Ten of these a year. The piece closes part of a window in a robot's upright frame, carries the controller board on its front and forms the floor of the battery bay on its back.

Take its middle as datum, seen from the back. The frame's window is 80 mm wide, and its top edge is 46 mm up. Leave at least 8 mm open there for leads. M2 screws through the frame and the whole battery box pass at x ±45, y ±30.

The controller, about 50 g with the board plugged on to it, has its holes at (-25.1, -23.5), (23.1, -22.3), (-20.1, 28.5) and (7.9, 28.5), and is held by M2 countersunk screws put in from the back, with 3.8 mm heads. Two soft pouch cells, each 34 x 52 mm, lie side by side against the back, so nothing hard may stand out of it.

Soft cells on one side and a circuit board on the other call for a flat sheet that insulates. I laser cut it from 2.7 mm plywood and countersink it in a second step.

At 100 x 70 mm it overlaps the window by 10 mm on each side, with the box screws in the middle of that overlap and 5 mm from the two nearest edges. Its top edge is at 35 mm, so 11 mm of the window stays open for the leads. The corners have a 5 mm radius.

The four controller holes are 2.4 mm, with 4.6 mm countersinks on the cell side. A 3.8 mm head then sits 0.1 mm under the face and can't press into a pouch. The box holes stay plain, since those screws only pass through.

The model, in FreeCAD:

```python
"""Board plate. Its top face looks at the cells, so the Uno's screws are sunk in it."""

import FreeCAD as App
import Part
from FreeCAD import Vector

PLY = 2.7  # bamboo plywood
SCREW_HOLE = 2.4
SINK_D = 4.6  # its countersink, which leaves the head 0.1 under the face
BOX_W, BOX_H, BOX_Z, BOX_R = 100, 70, 148, 5
BOX_SCREWS = [(x, z) for x in (-45, 45) for z in (-30, 30)]
UNO_X = 1
UNO_Z = 110.5
UNO_HOLES = [(24.1, 14), (-24.1, 15.2), (19.1, 66), (-8.9, 66)]
PLATE_SINKS = [(-UNO_X - x, UNO_Z + y - BOX_Z) for x, y in UNO_HOLES]  # the same holes, seen from the cells

plate = Part.makeBox(BOX_W, BOX_H, PLY, Vector(-BOX_W / 2, -BOX_H / 2, 0))
plate = plate.makeFillet(BOX_R, [e for e in plate.Edges if e.BoundBox.ZLength > PLY / 2])

for x, z in BOX_SCREWS + PLATE_SINKS:
    plate = plate.cut(Part.makeCylinder(SCREW_HOLE / 2, PLY, Vector(x, z, 0)))

sink_depth = (SINK_D - SCREW_HOLE) / 2  # 90 degree countersink
for x, z in PLATE_SINKS:
    plate = plate.cut(Part.makeCone(SCREW_HOLE / 2, SINK_D / 2, sink_depth, Vector(x, z, PLY - sink_depth)))

result = plate
Part.show(result)
```
